- Closes a binder bay, inset in an opening 475 wide and 664 high, with an even gap all round.
- Datum: the opening's hinge-side wall (x), lower edge (z) and the cabinet's front edge (y).
- Two bought cup hinges at z = 84 and 580. Each cup is 35 across, centred at x = 24.5 and needs 12 of depth. Its two screws, 3.5 × 15, are at x = 30.5, 48 apart in height, through a 2 mm flange.
- The hinges turn the door through 103 degrees.
- Shut, its inner face rests on a rubber buffer at y = 18, near the free edge.
- A knob with a 13 mm foot is held from behind by an M4 × 25 screw.
- The top edge of the opening can bend down by an estimated 2.4.
- Indoors; 10,000 a year.

The gap comes first: the opening's top edge may drop 2.4, so I leave 3 all round. That makes the door 469 × 658.

The hinge cup needs 12 of depth. 16 mm MDF leaves 4 in front of it, and sets the face 2 behind the cabinet's edge. The cup's centre is then 21.5 from the door's edge, with 4 of board beside the bore. The flange screws get 2.5 mm pilots, 13 deep, which stop 3 short of the face.

The knob's hole is 4.5 across, 46 from the free edge and 46 from the top. There the hand needn't reach down, and works far from the hinges. An M4 × 25 screw through 16 of board leaves 9 for the knob.

The board is cut and bored on a CNC router, its edges are rounded by 1 mm, and it is lacquered.

CAD program (OpenSCAD, mm):

```openscad
/*
Tall door, drawn upside down: -z is up once it hangs, with its hinges on the right as seen from the front.

The origin is on the hinges' turning axis: 14 from the opening's hinge-side wall,
5 behind the cabinet's front edge and at half the opening's height.
*/

$fn = 96;

BOARD = 16;
EDGE_R = 1;
BAY_W = 475;
BAY_H = 664;
SCREW_CLEAR = 4.5;
// for the hinge cups' 3.5 mm screws
PILOT_D = 2.5;
PILOT_DEEP = 13;
REVEAL = 3;
SETBACK = 2;
FRONT_W = BAY_W - 2 * REVEAL;
FRONT_BACK = SETBACK + BOARD;
KNOB_INSET = 46;  // from a front's edges
// from the side's face and from the carcass front
AXIS_X = 14;
AXIS_Y = 5;
HINGE_INSET = 84;
CUP_D = 35;
CUP_DEEP = 12;
CUP_SCREWS = 48;
DOOR_EDGE = REVEAL - AXIS_X;
DOOR_INSIDE = FRONT_BACK - AXIS_Y;
CUP_X = DOOR_EDGE + 21.5;
CUP_SCREW_X = CUP_X + 6;

TALL_KNOB = [DOOR_EDGE + FRONT_W - KNOB_INSET, REVEAL + KNOB_INSET - BAY_H / 2];

eps = 0.01;

function hinge_heights(bay_h) = [HINGE_INSET, bay_h - HINGE_INSET];

function cup_seats(bay_h, x, offsets) =
    [for (z = hinge_heights(bay_h), dz = offsets) [x, z - bay_h / 2 + dz]];

function cup_screw_seats(bay_h) =
    cup_seats(bay_h, CUP_SCREW_X, [-CUP_SCREWS / 2, CUP_SCREWS / 2]);

// Section through the board, with its corners rounded
module board_section(w) {
    offset(r = EDGE_R) offset(delta = -EDGE_R) square([w, BOARD]);
}

// The edges round the board's two faces are rounded, its four corners stay sharp
module board(w, h) {
    intersection() {
        rotate([90, 0, 0])
            linear_extrude(h + 2 * eps, center = true)
                board_section(w);
        translate([-eps, -h / 2, 0])
            rotate([90, 0, 90])
                linear_extrude(w + 2 * eps)
                    board_section(h);
    }
}

module drill(seats, d, deep) {
    for (p = seats)
        translate([p[0], p[1], -eps])
            cylinder(d = d, h = deep + eps);
}

module tall_door(bay_h, knob) {
    // Drawn on the door's inside face, with depths running towards its front
    translate([0, DOOR_INSIDE, 0])
        rotate([90, 0, 0])
            difference() {
                translate([DOOR_EDGE, 0, 0])
                    board(FRONT_W, bay_h - 2 * REVEAL);
                drill(cup_seats(bay_h, CUP_X, [0]), CUP_D, CUP_DEEP);
                drill(cup_screw_seats(bay_h), PILOT_D, PILOT_DEEP);
                drill([knob], SCREW_CLEAR, BOARD + eps);
            }
}

tall_door(BAY_H, TALL_KNOB);
```
